The optical head of a mask aligner swings 60° aside on a column. This part joins the column's spindle to the slides under the head.

- Datum: the column's axis and top; y runs to the rear.
- Spindle flange: 79.95 mm across, its top 9 mm up, with M6 threads on a 40 mm square.
- Slides: two roller ways stand 16 mm up, on M3 screws at x = -115, -65 and -15 mm, y = -227.75 and 37.75 mm. Their 6 mm stop pin is at (-65, -140).
- Swing: two M12 spring plungers at (-53.1, ±14.2) and an 8 mm stop pin at (0, -55) reach down into the column.
- A post for the scanning lever, 40 x 20 mm, stands at (-237, -185) with M5 threads 20 mm apart in x.
- Load: the head, 300 N at 0.3 m, and a person leaning with 100 N at 0.58 m.
- The exposure beam passes in front of y = -247 mm.
- 120 a year.

The table must carry 300 × 0.3 + 100 × 0.58 = 148 N m into a flange only 80 mm wide, and give both ways one flat face. It is a plate of aluminium 6061-T6, 14 mm thick, milled and painted. The seats of the ways, the recess and the holes stay bare: paint would fill the 0.05 mm of play round the flange.

The flange sits in an 80 mm recess, 7 mm deep. This centres the table and brings its underside to 2 mm above the column, so that pin and plungers reach in. The 7 mm left above takes four countersunk M6 screws. The load pulls on two of them with at most 148,000 / 40 / 2 = 1,850 N each.

The plate is 254 mm wide, of which 167 mm keep the full thickness beside the recess and a plunger's hole. The stress there is about 148,000 / (167 × 14² / 6) = 27 MPa. The 7 mm floor of the recess bears more. Each screw pulls 11.7 mm from the recess's wall and bends a strip about 13.4 + 2 × 11.7 = 37 mm wide, with 1,850 × 11.7 / (37 × 7² / 6) = 72 MPa. 6061-T6 yields at about 240 MPa.

An ear on the left, 100 mm long, carries the lever's post. Its screws enter from below with sunk heads. The front edge stays 7 mm behind the beam.

CAD program (build123d, mm):

```python
"""Swing table. The column's axis stands at (65, 160); z = 0 is the plate's underside, 2 mm above the column's top."""

from functools import cache
from math import cos, dist, radians, sin
from build123d import *

ADD, CUT = Mode.ADD, Mode.SUBTRACT
UP, DOWN, RIGHT, LEFT, BACK, FRONT = (0, 0, 1), (0, 0, -1), (1, 0, 0), (-1, 0, 0), (0, 1, 0), (0, -1, 0)
TURN = {UP: Rot(0, 0, 0), DOWN: Rot(180, 0, 0), RIGHT: Rot(0, 90, 0), LEFT: Rot(0, -90, 0), BACK: Rot(-90, 0, 0), FRONT: Rot(90, 0, 0)}
STANDING = (Align.CENTER, Align.CENTER, Align.MIN)


def pm(half, middle=0):
    return middle - half, middle + half


def row(first, pitch, count):
    return [first + k * pitch for k in range(count)]


def grid(us, vs):
    return [(u, v) for u in us for v in vs]


def polar(r, angle, about=(0, 0)):
    return about[0] + r * cos(radians(angle)), about[1] + r * sin(radians(angle))


def around(centres, pattern):
    return [(a + u, b + v) for a, b in centres for u, v in pattern]


def swapped(pattern):
    return [(v, u) for u, v in pattern]


def at_z(pattern, z):
    return [(x, y, z) for x, y in pattern]


def aim(points, way=UP, frames=(Location(),)):
    """Places at the points of each frame, their z axes along the way."""
    return [frame * Pos(*p) * TURN[way] for frame in frames for p in points]


CLEARANCE = {2: 2.4, 2.5: 2.9, 3: 3.4, 4: 4.5, 5: 5.5, 6: 6.6, 8: 9}
COUNTERBORE = {3: 6.5, 4: 8, 5: 10, 6: 11, 8: 15}
PRESS = 0.02
AXIS = (33, -160)
WAY_OFFSET = 4.75
SHORT_WAY = 125
COLUMN_AXIS = (90, 160)
COLUMN_TOP = 898
SPINDLE_HOLES = grid(pm(20), pm(20))
DETENT_R = 55
DETENT_ANGLES = pm(15, 180)
SCAN = 8
HEAD_X = AXIS[0] - SCAN
COLUMN_IN_HEAD = (COLUMN_AXIS[0] - HEAD_X, COLUMN_AXIS[1])
SWING_Z, SWING_T = 900, 14
SCAN_MID = (0, 65)
SCAN_D = 290
SCAN_W = 196
SCAN_X_WAYS = 128
SCAN_Y0, SCAN_Y1 = pm(SCAN_D / 2, SCAN_MID[1])
SCAN_X_STOP = (0, 20)
FULCRUM_POST = (-172, -25)
SCAN_POST_HOLES = grid(pm(10), [0])


def section(axis, at):
    return {"x": Plane.YZ.offset(at), "y": Plane.XZ.offset(-at), "z": Plane.XY.offset(at)}[axis]


def outline(points, plane=Plane.XY):
    """A sketch through the corners (u, v) or (u, v, radius)."""
    with BuildSketch(plane) as sketch:
        with BuildLine():
            Polyline(*[p[:2] for p in points], close=True)
        make_face()
        for r in sorted({p[2] for p in points if len(p) > 2 and p[2]}):
            fillet([v for v in sketch.vertices() if any(p[2:] == (r,) and dist(p[:2], (v.X, v.Y)) < 1e-4 for p in points)], r)
    return sketch.sketch


def push(sketch, length, axis, mode):
    extrude(sketch, length, dir={"x": RIGHT, "y": BACK, "z": UP}[axis], mode=mode)


def slab(points, start, end, axis="z", mode=ADD):
    """An outline extruded along an axis; it is drawn in (x, y), (x, z) or (y, z)."""
    push(outline(points, section(axis, start)), end - start, axis, mode)


def rods(d, length, points, way=UP, mode=ADD):
    with Locations(*aim(points, way)):
        Cylinder(d / 2, length, align=STANDING, mode=mode)


def drill(d, depth, points, way=DOWN):
    rods(d, depth, points, way, CUT)


def bolt_holes(m, depth, points, way=DOWN, counterbore=0):
    drill(CLEARANCE[m], depth, points, way)
    if counterbore:
        drill(COUNTERBORE[m], counterbore, points, way)


def sunk_holes(m, depth, points, way=DOWN):
    """Holes for ISO 10642 heads."""
    drill(CLEARANCE[m], depth, points, way)
    with Locations(*aim(points, way)):
        Cone(1.12 * m, m / 2, 0.62 * m, align=STANDING, mode=CUT)


def way_holes(length, spread, moving, along="x", about=(0, 0)):
    """The screws of a pair of crossed-roller ways; the fixed rails lie outside."""
    pattern = grid(row(-0.4 * length, 0.4 * length, 3), pm(spread + (-WAY_OFFSET if moving else WAY_OFFSET)))
    return around([about], pattern if along == "x" else swapped(pattern))


@cache
def make_swing_table():
    with BuildPart() as p:
        t, left, (x, y) = SWING_T, -SCAN_W / 2, FULCRUM_POST
        slab([(x - 26, SCAN_Y0, 6), (156, SCAN_Y0, 6), (156, SCAN_Y1, 30), (left, SCAN_Y1, 6), (left, y + 14, 10), (x - 26, y + 14, 6)], 0, t)
        drill(80, COLUMN_TOP + 9 - SWING_Z, at_z([COLUMN_IN_HEAD], 0), UP)
        drill(24, t, at_z([COLUMN_IN_HEAD], t))
        sunk_holes(6, t, at_z(around([COLUMN_IN_HEAD], SPINDLE_HOLES), t))
        drill(3, t, at_z(way_holes(SHORT_WAY, SCAN_X_WAYS, False, "x", SCAN_MID), t))
        drill(6 - PRESS, t, at_z([SCAN_X_STOP], t))
        drill(8 - PRESS, t, at_z([polar(DETENT_R, -90, COLUMN_IN_HEAD)], t))
        drill(12, t, at_z([polar(DETENT_R, a, COLUMN_IN_HEAD) for a in DETENT_ANGLES], t))
        bolt_holes(5, t, at_z(around([FULCRUM_POST], SCAN_POST_HOLES), 0), UP, counterbore=6)
    return p.part


result = make_swing_table()
```
